- Keeps a reflector lamp from dropping out of its push-in holder, and lets it go when pulled by hand.
- Datum: the holder's axis and its back face. The holder is Ø24 and 10 mm high, and is screwed to a bracket by two M3 screws 17 mm apart; the clip can share them.
- Lamp: Ø50 at its front rim, which lies 49 mm from the datum face. It weighs about 40 g.
- It should hold with a few newtons, and release below about 10 N.
- The shade's mouth is 68 mm from the datum face; nothing may reach it. Near the lamp's rim the shade is over 100 mm wide.
- Warm, dry air, and a lamp change every few years.
- Annual quantity: 50,000.

Two sprung legs from one strip can grip the lamp's rim from either side without touching its face. The clip is stainless spring steel 301, 0.6 × 8 mm, which keeps its spring in warm air and needs no plating. It is cut lengthwise from 8 mm strip, so that the bends lie across the grain, and formed on a multi-slide.

- The middle lies flat behind the holder, with two 3.4 mm holes for the M3 screws.
- The legs spread to 28 mm from the axis, then turn inward at the lamp's rim. That slope just touches the front edge of a seated lamp, without pressing on it. A lamp that slips spreads the legs, and they push back; its own weight can lower it by less than 1 mm.
- The catches stand about 21.6 mm from the axis, so a 25 mm rim spreads each leg by 3.4 mm. Over a leg of 56 mm that bends it to about 185 MPa, far below yield.
- The tips flare outward to lead a new lamp in, and end 62 mm down, inside the shade.
- Bends have an inner radius of 3.6 mm, six thicknesses, to suit hard strip.
- Spread by 3.4 mm, each leg presses with about 1.6 N. On a slope 33° from the axis, with friction of 0.2, the two legs hold the lamp up to about 3 N and let it go above that. The holder's own grip on the pins comes on top. These are estimates, to be tested.

The model, in CadQuery:

```python
"""Lamp clip. The origin is on the holder's axis, in the middle of the sheet, 0.3 mm behind the holder's back face; the lamp lies toward -z."""

import cadquery as cq

HOLDER_PITCH = 17
LEAF_T, LEAF_W, LEAF_BEND = 0.6, 8, 3.6
LEAF_SIDE = [(17, 0), (28, -45.3), (21, -56), (26, -62)]  # knee, elbow, catch and lead-in of the lamp clip


def strip(points, thickness, radius, width):
    """Sheet bent along a middle line in the xz plane."""
    corners = [cq.Vector(x, 0, z) for x, z in points]
    middle = cq.Wire.makePolygon(corners).fillet(radius + thickness / 2)
    start = cq.Plane(origin=corners[0], xDir=(0, 1, 0), normal=corners[1] - corners[0])
    return cq.Workplane(start).rect(width, thickness).sweep(middle)


def leaf_line():
    return [(-x, z) for x, z in reversed(LEAF_SIDE)] + LEAF_SIDE


clip = (
    strip(leaf_line(), LEAF_T, LEAF_BEND, LEAF_W)
    .copyWorkplane(cq.Workplane("XY", origin=(0, 0, LEAF_T / 2)))
    .rarray(HOLDER_PITCH, 1, 2, 1)
    .hole(2 * 1.7)
)

result = clip
```
